- Carries a satellite and compass puck on top of a quadcopter's mast. The compass must keep its heading within about 1 degree at this joint.
- Mast: 4 mm round rod. A flat 0.4 mm deep and 4 mm long, centred 4.5 mm below the rod's top end, faces ahead.
- Puck: its underside has a round recess 0.5 mm deep, on the rod's axis, 15.2 mm across at its floor and 15.8 mm at its mouth. A peg, 1.9 mm at its root, 1.7 mm at its tip and 1.2 mm long, points down from the recess 4.5 mm ahead of the axis. The head is glued into the recess.
- The compass sits a few millimetres above the recess, so nothing magnetic should be added in bulk.
- Loads are knocks by hand and in transport.
- Outdoors; 10,000 a year.

Aluminium leaves the compass alone, and the head is round apart from two holes, so I turn it from 6061 bar.

A disc 15.3 mm across and 2 mm thick fills the puck's recess. The peg hole is 1.9 mm wide and 1.5 mm deep. In a 2 mm hole the 1.9 mm peg would have 0.05 mm of play at 4.5 mm radius, about 0.6 degrees. A 15 mm disc could also shift 0.1 mm in its recess, which would make 1.9 degrees at worst and miss the 1 degree asked, unless the fitter centred the puck within about 0.03 mm, which is too fine to do by hand. The edge of the 15.3 mm disc rests on the recess's sloping wall, about 0.08 mm short of the floor, and glue fills the gap. It can still rock there until one side meets the floor, which shifts it 0.05 mm. The peg's play is under 0.01 mm, so the heading is out by less than 0.8 degrees at worst. The hole is deeper than the peg, so the disc seats first.

Below the disc, a socket 4.1 mm in bore takes 9 mm of rod, more than twice its diameter, which keeps the puck upright. An M2.5 set screw enters 4.5 mm from the socket's floor, square to the middle of the flat. Its hole and the peg hole face the same way and are drilled in one jig, so the heading does not depend on how the part is clamped twice.

The socket's outside is 11 mm. That leaves about 3.4 mm of wall for the set screw's thread. Total height is 12 mm.

The model, in build123d:

```python
"""Mast head. z = 0 is the socket's mouth, 9 mm below the rod's top end; z points up the mast and x ahead."""

from build123d import *

SET_M = 2.5
PEG_D = 1.9  # the hole is as wide as the peg's root
PEG_L = 1.5
PEG_R = 4.5
ROD_D = 4
SOCKET_DEPTH = 9
ROD_FLAT_AT = 4.5
MAST_HEAD, HEAD_D = (15.3, 2, 12), 11  # disc, centred by the sloping wall of the puck's recess, its thickness, height; the socket
UP = (Align.CENTER, Align.CENTER, Align.MIN)


def outline(points, radius=0, plane=Plane.XY):
    """A polygon with rounded corners, on a plane."""
    with BuildSketch(mode=Mode.PRIVATE) as sketch:
        with BuildLine():
            Polyline(*points, close=True)
        make_face()
        if radius:
            fillet(sketch.vertices(), radius)
    return plane * sketch.sketch_local.face()


def revolved(points):
    """A body of revolution about z, from (radius, z) points."""
    return Solid.revolve(outline(points, plane=Plane.XZ), 360, Axis.Z)


SOCKET_BORE = ROD_D + 0.1
HEAD_SET_Z = SOCKET_DEPTH - ROD_FLAT_AT
HEAD_PROFILE = [(HEAD_D / 2 - 1, 0), (HEAD_D / 2, 1), (HEAD_D / 2, MAST_HEAD[2] - MAST_HEAD[1] - 1),
                (HEAD_D / 2 + 1, MAST_HEAD[2] - MAST_HEAD[1]), (MAST_HEAD[0] / 2, MAST_HEAD[2] - MAST_HEAD[1]), (MAST_HEAD[0] / 2, MAST_HEAD[2])]

r, top = SOCKET_BORE / 2, MAST_HEAD[2]
body = revolved([*HEAD_PROFILE, (0, top), (0, SOCKET_DEPTH + 0.6 * r), (r, SOCKET_DEPTH), (r, 0.3), (r + 0.3, 0)])
peg_hole = Pos(PEG_R, 0, top) * revolved([(0, 0), (PEG_D / 2, 0), (PEG_D / 2, -PEG_L), (0, -PEG_L - 0.3 * PEG_D)])
with BuildPart() as head:
    add(body)
    add(peg_hole, mode=Mode.SUBTRACT)
    with Locations(Location((0, 0, HEAD_SET_Z), (0, 90, 0))):
        Cylinder(SET_M / 2, HEAD_D / 2, align=UP, mode=Mode.SUBTRACT)

result = head.part
```
